First gear of the reduction between a snow blower's friction drive and its wheels. Positions are along the shaft, from the inner face of the mating gear.

- Shaft: steel hexagon, 16 mm across flats, turning in both directions, forward at up to 1,100 rpm.
- Mating gear: 56 teeth, module 2, 20° pressure angle, from 0 to 9 mm, with its axis 70.1 mm away.
- Reduction 4:1.
- Torque 5 N m.
- A frame wall stands at 19 mm.
- The gear must not creep along the shaft.
- Greased, in a closed frame, down to -20 °C.

Quantity: 20,000 a year.

Four to one against 56 teeth gives 14 teeth of module 2, with a pitch radius of 14 mm. The tooth load is 5 / 0.014 = 357 N. Over 9 mm of face that bends the tooth with about 72 MPa, which hardened sintered steel takes easily.

Sintering suits 20,000 a year because the press forms the teeth and the hexagonal bore together; cutting would need hobbing and broaching. The bore is 16.1 mm across flats, so the hexagon carries the torque. Its corners leave 2.2 mm of metal under the tooth roots.

The teeth are 9.5 mm wide, so the mate's full face stays covered. A plain hub continues to 18 mm, 1 mm short of the wall. It is 22.6 mm across, just below the root circle. A 4 mm cross hole, 14 mm from the inner face, takes a spring pin that stops creep. The press can't form that hole, so it is drilled before hardening.

CAD program (CadQuery, mm):

```python
"""Pinion."""

from math import acos, atan2, cos, degrees, dist, pi, radians, sin, tan
import cadquery as cq

DISC_FACE = 433
DISC_Z = 238
FRICTION_R = 60
RELEASE = 2
HEX_AF = 16
HEX_AT = (DISC_FACE + RELEASE + FRICTION_R, DISC_Z)
AXLE_AT = (550, 178)
HEX_TURN = 45
GEAR_M = 2
PINION_TEETH = 14
GEAR_TEETH = 56
FIRST_X = 118
FIRST_W = 9
SPEEDS = (-58, -50, -42, -34, -26, -18, 18, 26)
HEX_PINS = (SPEEDS[0] - 11, SPEEDS[-1] + 61, FIRST_X + FIRST_W + 5)


def polar(r, angle):
    return r * cos(radians(angle)), r * sin(radians(angle))


def teeth(m, count, backlash, phase=0):
    """The outline of an involute gear, with a tooth at the angle phase."""
    pitch, pressure = m * count / 2, radians(20)
    base, root, tip = pitch * cos(pressure), pitch - 1.25 * m, pitch + m
    roll = lambda r: tan(a := acos(min(base / r, 1))) - a
    half = lambda r: degrees(pi / 2 / count - backlash / 2 / pitch + roll(pitch) - roll(r))
    low, step = root + 0.4 * m, 360 / count
    flank = [(r, half(r)) for r in (low, (low + tip) / 2, tip)]
    foot = (root, min(half(low) + degrees(0.42 * m / root), step / 2 - 0.2))
    corner = (root + 0.14 * m, half(low) + degrees(0.14 * m / root))
    gear = cq.Workplane("XY")
    for k in range(count):
        middle = phase + k * step
        rise = [polar(r, middle - a) for r, a in (foot, corner, *flank)]
        fall = [polar(r, middle + a) for r, a in (*flank[::-1], corner, foot)]
        gear = gear.lineTo(*rise[0]) if k else gear.moveTo(*rise[0])
        gear = (
            gear.threePointArc(rise[1], rise[2])
            .threePointArc(rise[3], rise[4])
            .lineTo(*fall[0])
            .threePointArc(fall[1], fall[2])
            .threePointArc(fall[3], fall[4])
        )
    return gear.close()


def bearing_to(a, b):
    return degrees(atan2(b[1] - a[1], b[0] - a[0]))


MESH = GEAR_M * (PINION_TEETH + GEAR_TEETH) / 2 + 0.1
SPAN = dist(HEX_AT, AXLE_AT)
COUNTER_BEARING = bearing_to(HEX_AT, AXLE_AT) - degrees(acos(SPAN / 2 / MESH))

pinion = teeth(GEAR_M, PINION_TEETH, 0.25, phase=COUNTER_BEARING - HEX_TURN).extrude(FIRST_W + 0.5)
hub = cq.Workplane("XY").circle(11.3).extrude(FIRST_W + 9)
hexagon = cq.Workplane("XY").workplane(offset=-1).polygon(6, (HEX_AF + 0.1) / cos(pi / 6)).extrude(41)
pin_hole = cq.Workplane("XZ").center(0, HEX_PINS[2] - FIRST_X).circle(4 / 2).extrude(400, both=True)

result = pinion.union(hub).cut(hexagon).cut(pin_hole)
```
